Under each motor of a spraying drone, a plastic cover closes the room that holds the motor's controller. Keep rinsing water and spray out of the joint, and let the cover be removed for repair.

The joint is flat. Its outline, from the motor's axis:
- a round body of 33 mm radius;
- a nose of 14 mm radius, centred 29 mm ahead;
- flanks that run in by 20° each toward the rear, where the cover ends 40.5 mm behind the axis.

At this edge the casting's draft brings it 0.3 mm inside that outline, and its wall is 2.5 mm thick. The cover is a shell of glass-filled nylon, 10 mm deep and 2 mm thick at rim and floor. Three M3 screws stand inside the wall, at 36.8 mm ahead, and at 35.3 mm behind and 12 mm to either side. Solid collars round them hold the faces 0.8 mm apart.

The joint sees chemicals and warmth from the controller. Yearly quantity: 3,600.

A flat joint with a fixed gap needs no moulded section, so I cut the ring from a sheet of soft closed-cell EPDM foam on a steel-rule die. EPDM stands water, weather and the controller's warmth. Oil and petroleum solvents, which some sprays carry, swell it: a soak in those sprays has to show whether it lasts.

The sheet is 1.5 mm thick. In the 0.8 mm gap it is squeezed by nearly half. The collars set that squeeze at the screws, which can be tightened fully without crushing the foam. Foam that has been squeezed for long doesn't spring back fully, so a cover that has been off for repair gets a new ring.

Between the screws the cover bows. Along both sides about 350 mm² of the ring lies under the rim. Solid EPDM 1 mm thick, squeezed by a fifth, would push back there with some 1 MPa, which makes 350 N. The cover spans 72 mm from the front screw to the rear ones, with a second moment of area of about 900 mm⁴ and a modulus of 5,500 MPa. That force would bend it by 5 × 350 × 72³ / (384 × 5,500 × 900) = 0.34 mm, more than its 0.2 mm of squeeze, and the joint could leak midway. The foam pushes with about 0.12 MPa, which makes 42 N, and bows the cover by only 0.04 mm. Of its 0.7 mm of squeeze, 0.66 mm is left there.

The ring follows the casting's edge, 0.3 mm inside its outline, and is 2.5 mm wide along nose, body and flanks. That is half a millimetre more than the cover's rim on the inner side, which allows for a cover that sits slightly off. At the rear it runs 0.7 mm past the cover's end.

All three screws stand inside the ring, so it has no screw holes. It does not seal the screws either: there the heads and the collars' flat faces must keep water out, which a rinse test has to confirm.

The part in CadQuery (millimetres):

```python
"""Pod gasket."""

import math
import cadquery as cq


def sin(degrees):
    return math.sin(math.radians(degrees))


def cos(degrees):
    return math.cos(math.radians(degrees))


def polar(radius, degrees):
    return radius * cos(degrees), radius * sin(degrees)


POD_R, NOSE_R, NOSE_AT, POD_TAPER = 33, 14, 29, 20
POD_NECK = -41
POD_ROOM = -38
POD_WALL = 2.8
POD_GASKET = (1.5, 0.8)  # soft closed-cell foam, free and squeezed


def pod(inset, rear, height):
    """The pod from above: a round body, a nose, and flanks that run in toward the arm."""
    r, nose, bearing = POD_R - inset, NOSE_R - inset, math.degrees(math.acos((POD_R - NOSE_R) / NOSE_AT))
    tip = (NOSE_AT + nose * cos(bearing), nose * sin(bearing))
    corner = (rear, (r + rear * sin(POD_TAPER)) / cos(POD_TAPER))
    flank = 90 + POD_TAPER
    middle = (bearing + flank) / 2
    return (
        cq.Workplane("XY")
        .moveTo(tip[0], -tip[1])
        .threePointArc((NOSE_AT + nose, 0), tip)
        .lineTo(*polar(r, bearing))
        .threePointArc(polar(r, middle), polar(r, flank))
        .lineTo(*corner)
        .lineTo(rear, -corner[1])
        .lineTo(*polar(r, -flank))
        .threePointArc(polar(r, -middle), polar(r, -bearing))
        .close()
        .extrude(height)
        .edges("|Z")
        .edges("<X")
        .fillet(2)
    )


gasket = pod(0.3, POD_NECK - 0.2, POD_GASKET[0]).cut(pod(POD_WALL, POD_ROOM - 0.4, POD_GASKET[0]))

result = gasket
```
